Water and drying air leave a round wash chamber through one short passage into a box below, where they part. Distances are from the rotor's axis.

- The passage is centred 535 mm to the rear.
- There the middle of the chamber's 3 mm floor is 76 mm above the box's top. The floor falls 1.5° to the rear; the box is level. Openings in both are cut to suit.
- It passes inside a ring of 666 mm inner radius and behind a beam whose rear face is at 385 mm.
- Flow: 1,300 m³/h of air and 13 l/min of ultrapure water with some detergent, at up to 60 °C. The exhaust goes on from the box in a 250 mm pipe.
- No edge may hold back water on the floor.
- The box weighs about 300 N, with its centre 300 mm to one side. Assume that nothing else carries it.
- 30 machines a year, one in each.

The exhaust pipe sets the size. A tube 250 mm outside with a 2 mm wall does not narrow the way to it, and the air moves at 0.361 m³/s / 0.0475 m² = 7.6 m/s. There is little room for more: the tube passes the ring with 6 mm to spare and the beam with 25.

Its lower end is square and stands on the box. The upper end is cut at 1.5° to follow the floor, so the tube is about 79 mm long at the front and 73 at the rear. It ends at half the floor's thickness. The weld fills the rest, and no lip stands up to hold water.

I roll it from a laser-cut blank of 316L, which suits hot ultrapure water. The sloping end is cut into the flat blank, so it needs no sawing afterwards. Even with the whole box hanging from it, the tube sees only 300 × 300/95,800 mm³ = 0.9 MPa in bending.

The model, in OpenSCAD:

```openscad
// Outlet tube. The origin is on the tube's own axis, 535 behind the rotor's,
// at the box's top; y points to the rear and z up.

$fn = 240;

BOWL_T = 2;
FLOOR_Z = 790;
FLOOR_FALL = 1.5;
OUTLET_Y = 535;
STACK_D = 250;
BOX_TOP = 700;

eps = 0.01;

module ring(outside, inside, h) {
    difference() {
        cylinder(d = outside, h = h);
        translate([0, 0, -eps])
            cylinder(d = inside, h = h + 2 * eps);
    }
}

module outlet_tube() {
    // mitred to the floor
    height = FLOOR_Z - OUTLET_Y * tan(FLOOR_FALL) - BOX_TOP;
    difference() {
        ring(STACK_D, STACK_D - 2 * BOWL_T, height + 10);
        translate([0, 0, height])
            rotate([-FLOOR_FALL, 0, 0])
                translate([-STACK_D, -STACK_D, 0])
                    cube([2 * STACK_D, 2 * STACK_D, STACK_D]);
    }
}

outlet_tube();
```
